- Closes the underside of a small folding quadcopter, under its battery, and carries the lower bearings of both rear arms.
- Datum: centre plane x = 0, rotor centre y = 0, ground z = 0. The tail is at +y.
- Hull underside at z 14.8. Half width 17.4 from y -20 to 15, widening to 31.9 at y 28 to 37, then 22.6 at y 48.5.
- Screws of 1.7 mm enter the hull at (±14.9, -17.7) and (±18.6, 44).
- Hinge pegs of 6.4 mm at (±24.8, 34), z 13.8 to 16.9. Each presses outward with 44 N in a hard landing, at 35° to the cross axis.
- The arm roots turn above z 16.9, in hull pockets of 5.7 radius round each hinge. The arms fold by 120°, from 30° toward the tail to straight toward the nose, so each pocket is open through the hull's side from y 21.5 to 45.
- The battery case, 31.6 wide and 15.7 high, slides in from the tail just above z 14.8, in a bay 32.4 wide with its ceiling at z 31. Its lower edges have 1.8 mm bevels. Upside down it must not enter.
- The cell above, y -1 to 53, needs cooling air.
- Stay above z 5.
- 200,000 a year.

The cover is a flat plate with local features, so I mould it in ABS, 1.0 mm thick, in a mould that opens straight up and down.

The pegs set the main detail. Each runs in a ring of 9 mm outside and 6.6 mm bore, 2.6 mm high. At 44 N the pressure is about 3 MPa. A rib at 30° ties the ring to the rim, almost right behind the landing push, and a second stands at 308°. Two short ribs on the other side reach to 5.6 mm from the axis and centre the ring in its 5.7 mm pocket. The rim closes the foot of the pocket and ends at z 16.5, 0.4 below the turning arm.

Two sloped ribs, 1.4 mm high, stand at the tail end of the bay. The case's bevels pass over them; its square upper edges would not.

Eleven slots of 20 × 2 mm under the cell let air in. Four 2 mm holes take the screws. Two hollow fins reach down to z 9.

CAD program (build123d, mm):

```python
"""Belly cover."""

import math
from collections import namedtuple
from build123d import *

WALL = 1.2  # rim
THIN = 1.0  # ribs round the rings
DRAFT = 0.6
GAP = 0.1  # from the two ribs in the bay's mouth to its sides
Screw = namedtuple("Screw", "d length head head_h pilot clear boss")
SHELL_SCREW = Screw(1.7, 6, 3.2, 1.4, 1.35, 2, 3.6)  # thread-forming
TAIL_Y = 48.5
HIP = [(12, 9.8), (31.9, 28, 5), (31.9, 36.8, 6), (22.6, TAIL_Y, 3), (12, TAIL_Y)]
BELLY_Z = 13.8
BAY_Z = 14.8
BAY_X = 16.2
BAY_Y = -19
TUB_X = 17.75
BELLY_FOOT_AT, BELLY_FOOT_TURN, BELLY_FOOT_Z, TRAY_RIM = (23.9, 26.2), 42, 9, 16.5
BELLY_FOOT, BELLY_FOOT_CORE = (-8, 4.2, -2.9, 2.9, 2.5), (-7.5, 3.6, -2.2, 2.2, 1.8)  # a fin along the hip's edge: its base, outside and inside
BELLY_SCREWS = [(14.9, -17.7), (18.6, 44)]
BELLY_SLOTS, BELLY_SLOT, BELLY_SLOT_PITCH = 11, (20, 2), 4  # air to the floor of the closed battery case
Arm = namedtuple("Arm", "hinge motor bell_top crank hand floor wide high step dip fold bevel")
REAR = Arm(hinge=(24.8, 34), motor=(91, 81), bell_top=30, crank=7.3, hand=1, floor=13.2, wide=8.8, high=11.3, step=20, dip=22, fold=120, bevel=1)
ROOT_R = 5.3
ROOT_IN, ROOT_OUT, NECK_BEND = (2.4, -4.4), (-2.6, 4.3), 9  # where the neck's sides leave the root, and where the inner one straightens
HINGE_PEG_D = 6.4
HINGE_FIT = 0.2
RING_D, RING_FOOT, RING_TOP = 9, 0.6, 3.2
RING_PILOTS, RING_RIBS = (140, 245), (30, 308)  # headings of the ribs that centre a rear ring in its pocket, and that tie it to the rim
BATTERY_Y = -16.8
KEY_BEVEL, KEY_L = 1.8, 12  # the case's lower edges are bevelled: upside down, it stops on two ribs in the bay's mouth
CELL = (28, 52, 11)
CELL_Y = 16
ACROSS = Plane.XZ
CUT, KEEP = Mode.SUBTRACT, Mode.INTERSECT


def tan(degrees):
    return math.tan(math.radians(degrees))


def turned(point, degrees, about=(0, 0)):
    c, s = math.cos(math.radians(degrees)), math.sin(math.radians(degrees))
    return (about[0] + c * point[0] - s * point[1], about[1] + s * point[0] + c * point[1], *point[2:])


def whole(half):
    """An outline from its left half."""
    return [*half, *((-p[0], *p[1:]) for p in reversed(half))]


def rect(x0, x1, y0, y1, r=0):
    return [(x0, y0, r), (x1, y0, r), (x1, y1, r), (x0, y1, r)]


def centred(half_x, half_y, r=0, at=(0, 0)):
    return rect(at[0] - half_x, at[0] + half_x, at[1] - half_y, at[1] + half_y, r)


def corners(points):
    """Each corner of an outline with the ways in and out, and its radius."""
    spots = [Vector(*p[:2]) for p in points]
    for k, p in enumerate(points):
        yield spots[k], (spots[k] - spots[k - 1]).normalized(), (spots[(k + 1) % len(spots)] - spots[k]).normalized(), p[2] if len(p) > 2 else 0


def inset(points, by):
    """The outline moved inward; its radii follow."""
    sense = math.copysign(1, sum(a[0] * b[1] - b[0] * a[1] for a, b in zip(points, [*points[1:], points[0]])))
    out = []
    for at, a, b, r in corners(points):
        spot = at + Vector(0, 0, sense).cross(a + b) * (by / (1 + a.dot(b)))
        out.append((spot.X, spot.Y, r and max(r - by * math.copysign(1, a.cross(b).Z * sense), 0.2)))
    return out


def outline(points, z=0.0):
    ends, edges, up = [], [], Vector(0, 0, z)
    for at, a, b, r in corners(points):
        half = math.acos(max(-1, min(1, a.dot(b)))) / 2
        reach = r * math.tan(half)
        ends.append((at - a * reach + up, r and at + (b - a).normalized() * (r / math.cos(half) - r) + up, at + b * reach + up))
    for (start, mid, end), following in zip(ends, [*ends[1:], ends[0]]):
        if mid:
            edges.append(Edge.make_three_point_arc(start, mid, end))
        edges.append(Edge.make_line(end, following[0]))
    return Wire(edges)


def between(first, z0, second, z1, on=Plane.XY):
    """A loft with straight sides from one outline to another."""
    return Solid.make_loft([outline(first, z0), outline(second, z1)], ruled=True).moved(Location(on))


def prism(points, z0, z1, draft=DRAFT, on=Plane.XY):
    """The outline at z0, extruded to z1 and narrowing by its draft."""
    if not draft:
        return Solid.extrude(Face(outline(points, z0)), (0, 0, z1 - z0)).moved(Location(on))
    return between(points, z0, inset(points, abs(z1 - z0) * tan(draft)), z1, on)


def post(at, d, z0, z1, draft=DRAFT, on=Plane.XY):
    """A boss or hole of diameter d at z0, narrowing by its draft toward z1."""
    base, high = Plane((*at, z0), x_dir=(0.8, 0.6, 0), z_dir=(0, 0, z1 - z0)), abs(z1 - z0)
    return (Solid.make_cone(d / 2, d / 2 - high * tan(draft), high, base) if draft else Solid.make_cylinder(d / 2, high, base)).moved(Location(on))


def flare(at, d, face, deep, on=Plane.XY):
    """The lead-in of a hole, from its face to a signed depth."""
    return post(at, d + 2 * abs(deep), face, face + deep, 45, on)


def both(*solids):
    return [copy for s in solids for copy in (s, s.mirror(Plane.YZ))]


def pairs(*spots):
    return [(side * x, y) for x, y in spots for side in (1, -1)]


def arm_span(arm):
    return math.sqrt(math.dist(arm.hinge, arm.motor) ** 2 - arm.crank ** 2)


def arm_heading(arm):
    return math.degrees(math.atan2(arm.motor[1] - arm.hinge[1], arm.motor[0] - arm.hinge[0]) - arm.hand * math.atan2(arm.crank, arm_span(arm)))


def on_left(arm, point):
    """A point of an arm's plan, as it lies on the left side of the body."""
    return turned((point[0], arm.hand * point[1], *point[2:]), arm_heading(arm), arm.hinge)


def arm_plan(arm, end):
    inner, outer = arm.crank - arm.wide / 2, arm.crank + arm.wide / 2
    return [(-2, -2.5), ROOT_IN, (NECK_BEND, inner, 6), (end, inner), (end, outer), (outer - 2, outer, 5), ROOT_OUT]


def sweep_plan(arm):
    """The sector through which the left arm folds. Its two walls are the stops."""
    plan = arm_plan(arm, 45)
    stop = [a + 0.6 * (b - a) for a, b in zip(ROOT_IN, plan[2])]
    folded = [turned(p, -arm.fold) for p in ((45, stop[1]), stop, ROOT_IN)]
    return [on_left(arm, p) for p in (ROOT_OUT, plan[5][:2], plan[4], turned((70, 0), -arm.fold / 2), *folded)]


def ring(arm):
    """The left arm's lower bearing."""
    return post(arm.hinge, RING_D, arm.floor + RING_FOOT, arm.floor + RING_TOP, 0)


def ring_bore(arm):
    return [post(arm.hinge, HINGE_PEG_D + HINGE_FIT, arm.floor + RING_FOOT, arm.floor + RING_TOP, 0), flare(arm.hinge, HINGE_PEG_D + HINGE_FIT, arm.floor + RING_TOP, -0.3)]


edge = inset(HIP, 0.12)
plan = whole([(TUB_X - 0.4, BAY_Y - 0.9, 1), (TUB_X - 0.4, 14.8), *edge[1:4]])
fin = Plane((*BELLY_FOOT_AT, 0), x_dir=turned((1, 0, 0), BELLY_FOOT_TURN))
spoke = lambda heading, reach: prism([turned(p, heading, REAR.hinge) for p in rect(RING_D / 2 - 0.5, reach, -THIN / 2, THIN / 2)], BAY_Z - 0.1, REAR.floor + RING_TOP, 0)
key = [(BAY_X - KEY_BEVEL - 0.15, BAY_Z), (BAY_X - GAP, BAY_Z), (BAY_X - GAP, BAY_Z + KEY_BEVEL - 0.4), (BAY_X - 0.55, BAY_Z + KEY_BEVEL - 0.4)]
with BuildPart() as rim:  # closes the foot of each hinge pocket
    add(prism(edge, BAY_Z - 0.1, TRAY_RIM, 0))
    add(prism(inset(edge, WALL), BAY_Z - 0.1, TRAY_RIM, 0) - [spoke(heading, 12) for heading in RING_RIBS], mode=CUT)
    add(prism(inset(sweep_plan(REAR), 0.15), BAY_Z - 0.1, TRAY_RIM, 0), mode=KEEP)
with BuildPart() as cover:
    add(prism(plan, BELLY_Z, BAY_Z, 0))
    add(both(between(rect(*BELLY_FOOT), BELLY_Z, centred(1.1, 1, 0.8), BELLY_FOOT_Z, fin)))
    fillet(cover.edges().group_by(Axis.Z)[0], 0.5)
    add(both(between(rect(*BELLY_FOOT_CORE), BAY_Z, centred(0.6, 0.55, 0.4), BELLY_FOOT_Z + 2, fin)), mode=CUT)
    add(both(rim.part, ring(REAR), *(spoke(heading, ROOT_R + 0.3) for heading in RING_PILOTS), prism(key, 0.5 - TAIL_Y, KEY_L - TAIL_Y, 0, ACROSS)))
    add(both(*ring_bore(REAR)), mode=CUT)
    with BuildSketch(Plane.XY.offset(BELLY_Z)):
        with Locations(*pairs(*BELLY_SCREWS)):
            Circle(SHELL_SCREW.clear / 2)
        with Locations((0, BATTERY_Y + CELL_Y + CELL[1] / 2)), GridLocations(0, BELLY_SLOT_PITCH, 1, BELLY_SLOTS):
            SlotOverall(*BELLY_SLOT)
    extrude(amount=BAY_Z - BELLY_Z, mode=CUT)

result = cover.part
```
